The upper leg link of a six-legged robot joins two parallel servo shafts, lift and knee, 85 mm apart. It has no motor of its own.

On each shaft sits a round horn, 20 mm across, with a flat face towards the link. The two faces lie in one plane. Each horn has four M3 threads, 3 mm deep, on a 14 mm circle, two of them on the line between the shafts. The horn's centre screw has a 5.6 mm head, stands proud of the face and must be reached with the link in place.

Either servo can stall at 1.47 N m in the link's plane. When the foot is dragged sideways the link is twisted by 1.07 N m. There are three left and three right legs on each robot, and we need 4,800 links a year in all. Fewer part numbers are welcome. It works indoors.

Both horn faces lie in one plane, so the link can be flat. A flat plate also turns over for the other side, which gives one part number. I laser cut it from 3 mm aluminium 5052-H32, then tumble and anodise it. The 3 mm plate and 3 mm of thread suit an M3 x 6 screw.

The ends have a radius of 12.5 mm, 2.5 mm more than the horns. A 7 mm hole in each end lets the centre screw and its driver through.

The lower edge is straight. The upper edge is hollowed by an arc of 66 mm radius, which leaves 12.5 mm at the waist. A stalled servo bends that section by 1470 / (3 x 12.5² / 6) = 19 MPa. The twist gives about 1070 / (0.28 x 12.5 x 3²) = 34 MPa. The first is far under the sheet's yield of about 160 MPa. The second is shear, in which the sheet yields at about 0.58 x 160 = 93 MPa, still 2.7 times as much, so the waist can be this slim.

The part in CadQuery (millimetres):

```python
"""Femur."""

import math
import cadquery as cq

PLATE_T = 3
M3_HOLE = 3.2
HORN_PCD = 14
HORN_ACCESS = 7
FEMUR_L, FEMUR_R, FEMUR_WAIST_R = 85, 12.5, 66


def toward(a, b, distance):
    """The point at that distance from a, in the direction of b."""
    return a + (b - a).normalized() * distance


HORN_HOLES = [(HORN_PCD / 2 * x, HORN_PCD / 2 * y) for x, y in ((1, 0), (0, 1), (-1, 0), (0, -1))]

lift, knee = cq.Vector(0, 0), cq.Vector(FEMUR_L, 0)
waist = cq.Vector(FEMUR_L / 2, math.sqrt((FEMUR_WAIST_R + FEMUR_R) ** 2 - (FEMUR_L / 2) ** 2))

femur = (
    cq.Workplane("XY")
    .moveTo(0, -FEMUR_R)
    .lineTo(FEMUR_L, -FEMUR_R)
    .threePointArc((FEMUR_L + FEMUR_R, 0), toward(knee, waist, FEMUR_R))
    .threePointArc((waist.x, waist.y - FEMUR_WAIST_R), toward(lift, waist, FEMUR_R))
    .threePointArc((-FEMUR_R, 0), (0, -FEMUR_R))
    .close()
    .pushPoints([(0, 0), (FEMUR_L, 0)])
    .circle(HORN_ACCESS / 2)
    .pushPoints([(end + x, y) for end in (0, FEMUR_L) for x, y in HORN_HOLES])
    .circle(M3_HOLE / 2)
    .extrude(PLATE_T / 2, both=True)
)

result = femur
```
